- Carries power from a reduction pulley to the belt pulley of a linear axis, at up to 940 rpm in both directions.
- Datum: z 0 is the middle of the belt pulley; +z points to the reduction side.
- Belt pulley: bore 22, 37 long, middle at z 0. It is already in its housing when the shaft is pushed in from +z.
- Bearings: two 6204 (20 x 47 x 14), inner faces at z ±26.
- Spacer: ring, bore 20.1, outside 26, 7.5 long, from z -26 to -18.5, between bearing and belt pulley. It goes on from -z once the shaft is in.
- Reduction pulley: bore 18, 27 long, middle at z 81.
- Keys: 6 x 6, 28 and 20 long.
- Openings: 21 mm hole from z 46 to 50. Covers shut the space at z -46 and z 98.8.
- Loads: 1,000 N across the shaft at z 0, 390 N at z 81, 14.3 N m.
- Yearly need: 400.

All the bores are given, so the steps follow from the order of fitting. From -z come a 20 mm journal, the 22 mm pulley seat and a 26 mm collar. The collar fills z 18.5 to 26, between pulley and bearing, and locates both. Beyond it are the second journal and the 18 mm stub. The shaft is 138.5 mm long and ends 2 mm short of one cover and 4.3 mm short of the other.

It is turned from C45, and its four seats are ground between centres, with undercuts 2 mm wide where the wheel runs out. Between journal and stub it is relieved to 19.6 mm, so the bearing slides over freely.

Circlip grooves at z ±40 keep the bearings on. The outer one is the section to check: 390 N at about 41 mm, on a 19 mm core, gives 16,000 / 673 = 24 MPa, and the torque adds 11 MPa of shear: low for C45.

The part in CadQuery (millimetres):

```python
"""Drive shaft. z = 0 is the middle of the drive pulley, and +z points to the reduction box."""

import math
import cadquery as cq

TIGHT, SLIP = 0.01, 0.02  # interference of a press fit and play of a slip fit
LEAD_IN = 0.5
KEY = 6
KEY_SHAFT_DEPTH = 3.5
MAIN_BELT_WIDTH = 30
SHORT_BELT_WIDTH = 25
BELT_PLAY = 1
FLANGE_THICK = 1.5
STAKE_LENGTH = 1
MAIN_HALF = MAIN_BELT_WIDTH / 2 + BELT_PLAY + FLANGE_THICK + STAKE_LENGTH
SHORT_HALF = SHORT_BELT_WIDTH / 2 + BELT_PLAY
SHORT_BELT_Y = -81
DRIVE_BEARING = dict(bore=20, outside=47, width=14, split=28.6, seal=40.6, corner=1)
BEARING_Y, SHAFT_STUB, COLLAR_D, RELIEF_D = 26, 4, 26, 19.6
BEARING_OUT_Y = BEARING_Y + DRIVE_BEARING["width"]
UNDERCUT_WIDTH, UNDERCUT_DEPTH = 2, 0.2  # where the grinding wheel runs out
CENTRE_D, CENTRE_MOUTH, CENTRE_DEPTH = 2.5, 5.3, 5  # centre holes to DIN 332 A
DRIVE_BORE, LARGE_BORE, LONG_KEY, SHORT_KEY = 22, 18, 28, 20
JOURNAL_D, HUB_SEAT_D, STUB_D = DRIVE_BEARING["bore"] + TIGHT, DRIVE_BORE - SLIP, LARGE_BORE - SLIP  # the journals are k5 seats for 6204
HUB_SEAT_START, JOURNAL_END, STUB_START, STUB_END = 0.5 - MAIN_HALF, BEARING_OUT_Y + SHAFT_STUB, -SHORT_BELT_Y - SHORT_HALF, -SHORT_BELT_Y + SHORT_HALF
CIRCLIP_BORE = 19
CIRCLIP_GROOVE = 1.3
UNDERCUTS = [(round(d) - 2 * UNDERCUT_DEPTH, z, s) for d, z, s in ((JOURNAL_D, HUB_SEAT_START, -1), (HUB_SEAT_D, MAIN_HALF, -1), (JOURNAL_D, BEARING_Y, 1), (STUB_D, STUB_START, 1))]
CIRCLIP_GROOVES = [(CIRCLIP_BORE, s * BEARING_OUT_Y, s) for s in (-1, 1)]


def turned(*outline):
    """A body of revolution about z, from (diameter, z) pairs."""
    return cq.Workplane("XZ").polyline([(d / 2, z) for d, z in outline]).close().revolve(360, (0, 0), (0, 1))


def keyseat(d, z, length):
    return cq.Workplane("YZ", origin=(d / 2 - KEY_SHAFT_DEPTH, 0, z)).slot2D(length, KEY, 90).extrude(KEY)


def shaft_end(s, stock=0):
    """The drive shaft's steps as (diameter, z), from one end to the collar, with that stock on the ground diameters."""
    def seat(d, start, end):
        return [(d - 2 * LEAD_IN, start), (d + stock, start - s * (LEAD_IN + stock / 2)), (d + stock, end)]

    if s < 0:
        return [*seat(JOURNAL_D, -JOURNAL_END, HUB_SEAT_START), *seat(HUB_SEAT_D, HUB_SEAT_START, MAIN_HALF), (COLLAR_D, MAIN_HALF)]
    return [*seat(STUB_D, STUB_END, STUB_START), (RELIEF_D, STUB_START), (RELIEF_D, JOURNAL_END + 1),
            (JOURNAL_D + stock, JOURNAL_END - stock / (JOURNAL_D - RELIEF_D)), (JOURNAL_D + stock, BEARING_Y), (COLLAR_D, BEARING_Y)]


def centre_hole(z, s):
    """A centre hole in the end face at z, with the drill's point at its bottom."""
    return turned((0, z), (CENTRE_MOUTH, z), (CENTRE_D, z - s * cone), (CENTRE_D, z - s * CENTRE_DEPTH),
                  (0, z - s * (CENTRE_DEPTH + 0.3 * CENTRE_D)))


cone = (CENTRE_MOUTH - CENTRE_D) / 2 / math.tan(math.radians(30))
shaft = turned((0, -JOURNAL_END), *shaft_end(-1), *reversed(shaft_end(1)), (0, STUB_END))
for grooves, width in ((UNDERCUTS, UNDERCUT_WIDTH), (CIRCLIP_GROOVES, CIRCLIP_GROOVE)):
    for d, z, s in grooves:
        shaft = shaft.cut(turned((d, z), (COLLAR_D, z), (COLLAR_D, z + s * width), (d, z + s * width)))
for z, s in ((STUB_END, 1), (-JOURNAL_END, -1)):
    shaft = shaft.cut(centre_hole(z, s))
shaft = shaft.cut(keyseat(DRIVE_BORE, 0, LONG_KEY))
shaft = shaft.cut(keyseat(LARGE_BORE, -SHORT_BELT_Y, SHORT_KEY))

result = shaft
```
